- The closed rear shell of a cat toy ball, under a stretched soft cover; outside radius 20 mm. Datum: ball centre, −Z to the rear pole.
- Front shell, met at z 0: rebate of radius 19, 1.5 mm deep. At 0, 90, 180 and 270° the rebate continues 4.4 mm wide to z 4.3, and a ledge at z 2.0 faces the front. The joint is permanent and must hold itself shut while cement sets.
- Pendulum carrier, turning about Z: rear face at z −16.4, radius 6.9 to 7.7; needs 0.3 mm of end play.
- Its shelf reaches radius 15.2 down to z −6.8.
- Its weight, 13 g: radius 17, z −5.6 to 3.6. In a fall of 0.75 m it must land on something solid before the carrier's shelf is overloaded.
- Motor shaft: 2 mm, end at z −17.6; must not be able to back out.
- The cover needs pockets to key into near the rim.
- 300,000 a year; no side actions.

ABS suits a cemented joint that must also snap. The half is injection moulded, gated at the pole and parted at the rim.

A lip of radius 18.9 and 1.4 mm high enters the rebate. Four hooks, 4 mm wide at the root and 0.98 mm thick, catch the ledges by 0.6 mm. Slits free them down to z −4.5, so they bend over 6.7 mm. The barbs are flat and the rebate is round, so the barbs' corners must give 0.69 mm to pass: 3 × 0.98 × 0.69 / (2 × 6.7²) = 2.3 % strain, once. Outside each hook a pocket runs down the wall. The mould rises through it to form the barb's underside, and the soft cover keys into it afterwards.

Inside, a ring seat at z −16.7 gives the carrier its 0.3 mm of end play. A pip in the middle stands 0.3 mm behind the shaft and keeps the motor in. Eight ribs outside radius 15.8 end at z −6.6, so the weight lands on three or four of them after 1 mm, and the shelf passes inside them with 0.6 mm.

The part in CadQuery (millimetres):

```python
"""Rear half."""

import math
import cadquery as cq

DRAFT = 1
LEAD_IN = 0.3
CLEAR = 0.1
ROOT, CORNER = 0.25, 0.5  # rounds at the feet of lip, seat and pip, and at the hooks' roots and inside the wall
SHELL_R = 20
SHELL_WALL = 1.2
BAND_R, LAP_R, LAP_LENGTH = 18, 19, 1.5  # the wall thickens toward the lap joint
HOOK_COUNT, HOOK_WIDTH, HOOK_THICK, HOOK_X, HOOK_ROOT, HOOK_TOP = 4, 4, 0.95, 18.8, -4.5, 4
BARB, CATCH_Z, SLIT = 0.6, 2.2, 1  # the barb is measured over its ledge
CUT_OUT = 3
POCKET_RUN = 12
RIB = 1
STOP_COUNT, STOP_R, STOP_GAP = 8, 15.8, 1  # ribs on which the weight lands in a fall on the rear pole
THRUST_R, PIP_D, END_PLAY = 6.5, 2.6, 0.3  # seat behind the carrier, and pip behind the motor's shaft
CAN_LENGTH = 11
MOTOR_Z = 3
GEARBOX = (12, 10, 6)
BUSH_LENGTH = 0.4
SHAFT_LENGTH = 3.6
WEIGHT_Z = -5.6
GUSSET_HEIGHT = 6
LEAF_HEIGHT = 1.8
HUB_PLAY = 0.2


def leg(radius, other):
    """The second coordinate of a point on a circle."""
    return math.sqrt(radius**2 - other**2)


def lean(height, angle=DRAFT):
    return height * math.tan(math.radians(angle))


def midway(radius, start, end):
    """The middle of an arc about the origin."""
    x, y = start[0] + end[0], start[1] + end[1]
    return (radius * x / math.hypot(x, y), radius * y / math.hypot(x, y))


def round_corners(sketch, radius, *points):
    """Rounds the corners of a sketch that lie at the given points."""
    for point in points:
        corner = cq.selectors.NearestToPointSelector((*point, 0))
        sketch = sketch.reset().vertices(corner).fillet(radius)
    return sketch.reset()


def drafted_block(x, z, length, width, depth):
    """A block that starts at x and widens downward from z."""
    grow = 2 * lean(depth)
    return (
        cq.Workplane("XY", origin=(x + length / 2, 0, z))
        .rect(length, width)
        .workplane(offset=-depth)
        .rect(length + grow, width + grow)
        .loft()
    )


CAVITY_R = SHELL_R - SHELL_WALL
BAND_Z = leg(CAVITY_R, BAND_R - CLEAR)
GEARBOX_Z = MOTOR_Z - CAN_LENGTH
FACE_Z = GEARBOX_Z - GEARBOX[2]
HUB_Z = FACE_Z - BUSH_LENGTH - HUB_PLAY
CUP_Z = HUB_Z - LEAF_HEIGHT


def foot_round(top, foot, radius, side=1):
    """The round where a flank meets the cavity: its end on the flank, its middle and its end on the cavity.

    The flank faces the axis, or away from it with side=-1.
    """
    length = math.dist(top, foot)
    ux, uz = (foot[0] - top[0]) / length, (foot[1] - top[1]) / length
    nx, nz = side * uz, -side * ux
    across = top[0] * nx + top[1] * nz + radius
    along = leg(CAVITY_R - radius, across)
    x, z = across * nx + along * ux, across * nz + along * uz
    wall = (x * CAVITY_R / (CAVITY_R - radius), z * CAVITY_R / (CAVITY_R - radius))
    flank = (x - radius * nx, z - radius * nz)
    dx, dz = midway(radius, (flank[0] - x, flank[1] - z), (wall[0] - x, wall[1] - z))
    return flank, (x + dx, z + dz), wall


def hook_pocket():
    """A pocket down the rear half's outside, through which the mould forms the underside of a barb."""
    return drafted_block(HOOK_X, CATCH_Z, CUT_OUT, HOOK_WIDTH + 2 * SLIT, POCKET_RUN)


def hook_room():
    """Frees a hook from the wall beside it."""
    return (
        cq.Workplane("XY", origin=(HOOK_X, 0, HOOK_ROOT))
        .rect(4 * HOOK_THICK, HOOK_WIDTH + 2 * SLIT)
        .extrude(LAP_LENGTH - HOOK_ROOT)
    )


lip_r, lip_z, band = LAP_R - CLEAR, LAP_LENGTH - CLEAR, (BAND_R - CLEAR, -BAND_Z)
thrust_z, pip_z = CUP_Z - END_PLAY, FACE_Z - SHAFT_LENGTH - END_PLAY
thrust_edge = (leg(CAVITY_R, thrust_z), thrust_z)
thrust_foot, pip_foot = [(r, -leg(CAVITY_R, r)) for r in (THRUST_R - CLEAR, PIP_D / 2 + CLEAR)]
back, foot_z = HOOK_X - HOOK_THICK, 2 * HOOK_ROOT - 1
foot_x = back - lean(HOOK_TOP - foot_z)
mid_wall = cq.Workplane("XY").sphere(SHELL_R - SHELL_WALL / 2).rotate((0, 0, 0), (0, 0, 1), 180)

root_y, tip_y = HOOK_WIDTH / 2, HOOK_WIDTH / 2 - lean(HOOK_TOP - HOOK_ROOT)
shoulder_y = HOOK_WIDTH - lean(HOOK_ROOT - foot_z)
outline = cq.Sketch().polygon([
    (-HOOK_WIDTH, foot_z), (HOOK_WIDTH, foot_z), (shoulder_y, HOOK_ROOT), (root_y, HOOK_ROOT), (tip_y, HOOK_TOP),
    (-tip_y, HOOK_TOP), (-root_y, HOOK_ROOT), (-shoulder_y, HOOK_ROOT), (-HOOK_WIDTH, foot_z),
])
outline = round_corners(outline, CORNER, (-root_y, HOOK_ROOT), (root_y, HOOK_ROOT))
hook = (
    cq.Workplane("XZ")
    .polyline([
        (foot_x, foot_z), (HOOK_X, foot_z), (HOOK_X, CATCH_Z), (LAP_R + BARB, CATCH_Z),
        (LAP_R + BARB, CATCH_Z + LEAD_IN), (HOOK_X - CLEAR, HOOK_TOP), (back, HOOK_TOP),
    ])
    .close()
    .extrude(HOOK_WIDTH, both=True)
    .intersect(cq.Workplane("YZ").placeSketch(outline).extrude(SHELL_R))
    # Only the foot is trimmed into the wall
    .intersect(mid_wall.union(cq.Workplane("XY").circle(SHELL_R).extrude(SHELL_R)))
)

stop = drafted_block(STOP_R, WEIGHT_Z - STOP_GAP, SHELL_R - STOP_R, RIB, GUSSET_HEIGHT).intersect(mid_wall)

band_flank, band_middle, band_wall = foot_round((BAND_R, lip_z), band, 4 * CORNER)
thrust_flank, thrust_middle, thrust_wall = foot_round((THRUST_R, thrust_z), thrust_foot, ROOT)
pip_flank, pip_middle, pip_wall = foot_round((PIP_D / 2, pip_z), pip_foot, ROOT, side=-1)
section = (
    cq.Sketch()
    .arc((0, -SHELL_R), midway(SHELL_R, (0, -SHELL_R), (SHELL_R, 0)), (SHELL_R, 0))
    .segment((lip_r + lean(lip_z), 0))
    .segment((lip_r, lip_z - LEAD_IN))
    .segment((lip_r - LEAD_IN / 2, lip_z))
    .segment((BAND_R, lip_z))
    .segment(band_flank)
    .arc(band_middle, band_wall)
    .arc(midway(CAVITY_R, band_wall, thrust_edge), thrust_edge)
    .segment((THRUST_R, thrust_z))
    .segment(thrust_flank)
    .arc(thrust_middle, thrust_wall)
    .arc(midway(CAVITY_R, thrust_wall, pip_wall), pip_wall)
    .arc(pip_middle, pip_flank)
    .segment((PIP_D / 2, pip_z))
    .segment((0, pip_z))
    .close()
    .assemble()
)
section = round_corners(section, ROOT, (lip_r, 0))
half = (
    cq.Workplane("XZ")
    .placeSketch(section)
    .revolve(360, (0, 0, 0), (0, 1, 0))
    .rotate((0, 0, 0), (0, 0, 1), 180 / HOOK_COUNT)
)
for i in range(STOP_COUNT):
    half = half.union(stop.rotate((0, 0, 0), (0, 0, 1), (i + 0.5) * 360 / STOP_COUNT))
for i in range(HOOK_COUNT):
    turn = ((0, 0, 0), (0, 0, 1), i * 360 / HOOK_COUNT)
    half = half.cut(hook_room().rotate(*turn)).union(hook.rotate(*turn)).cut(hook_pocket().rotate(*turn))

result = half
```
